A wafer robot stands low in a cabinet's welded steel frame and needs a seat there. It places wafers within 0.2 mm, up to 720 mm from its axis.

- Two steel rails, 360 mm apart and 50 mm high, run on either side of the axis. Their undersides are 110 mm above the floor.
- The robot's base is 340 mm square with 20 mm corner radii. Its underside must be 126 mm above the floor, flat, and located within 0.1 mm each way. Final positions are taught.
- Four M8 screws come from above, at ±150 mm from the axis both ways.
- An 80 mm fan blows down through the base, 85 mm left of the axis.
- A cable plug, already coupled, is let down 70 mm right of the axis. It sweeps a radius of 37 mm.
- The robot weighs about 420 N; its lift adds up to 2,100 N.
- 60 seats a year.

Welding warps a frame, yet the robot needs a flat, located face. So the seat is a thick plate that is welded in first and machined afterwards. S235 welds to the rails, and 20 mm leaves enough to mill a recess 4 mm deep, whose floor is the 126 mm face.

The recess is 340.2 mm square, so its edges locate the base with 0.1 mm on each side. Its 16 mm corners clear the base's 20 mm ones. Under it 16 mm remain, which gives the M8 threads twice their diameter.

Two 80 mm holes go through: one for the fan's air, one for the plug, which passes with 3 mm to spare. Across a hole, 320 mm of width are left. At full lift force the stress is at most 2,520 × 360 / 4 / 13,650 = 17 MPa, and the robot's weight alone bends the plate by about 0.02 mm.

The outline of 360 × 400 mm and both holes are plasma cut. Powder coating follows the machining, with the recess and the four threads masked: a coat of 0.06 to 0.1 mm would take up the 0.1 mm beside the base, spoil the flat face and clog the threads.

The part in CadQuery (millimetres):

```python
"""Robot seat. The origin is on the robot's axis, at the plate's underside, 110 mm above the floor."""

import cadquery as cq

SEAT, SEAT_RECESS = (360, 400, 20), 4
FAN = 80
ROBOT_D = 340
SEAT_POCKET = (ROBOT_D + 0.2, ROBOT_D + 0.2, 16)  # its edges locate the robot
ROBOT_BOLTS = (8, 300)  # thread, spacing
ROBOT_FAN_AT = (-85, 0)
ROBOT_CABLE_HOLE = (70, 0)


def seat_blank():
    return (
        cq.Workplane("XY")
        .box(*SEAT, centered=(True, True, False))
        .faces(">Z")
        .workplane(origin=(0, 0, 0))
        .pushPoints([ROBOT_FAN_AT, ROBOT_CABLE_HOLE])
        .hole(FAN)
    )


pocket = cq.Sketch().rect(*SEAT_POCKET[:2]).vertices().fillet(SEAT_POCKET[2])

thread, spacing = ROBOT_BOLTS
seat = (
    seat_blank()
    .faces(">Z")
    .workplane(origin=(0, 0, 0))
    .placeSketch(pocket)
    .cutBlind(-SEAT_RECESS)
    .faces(">Z")
    .workplane(origin=(0, 0, 0))
    .rarray(spacing, spacing, 2, 2)
    .hole(thread)
)

result = seat
```
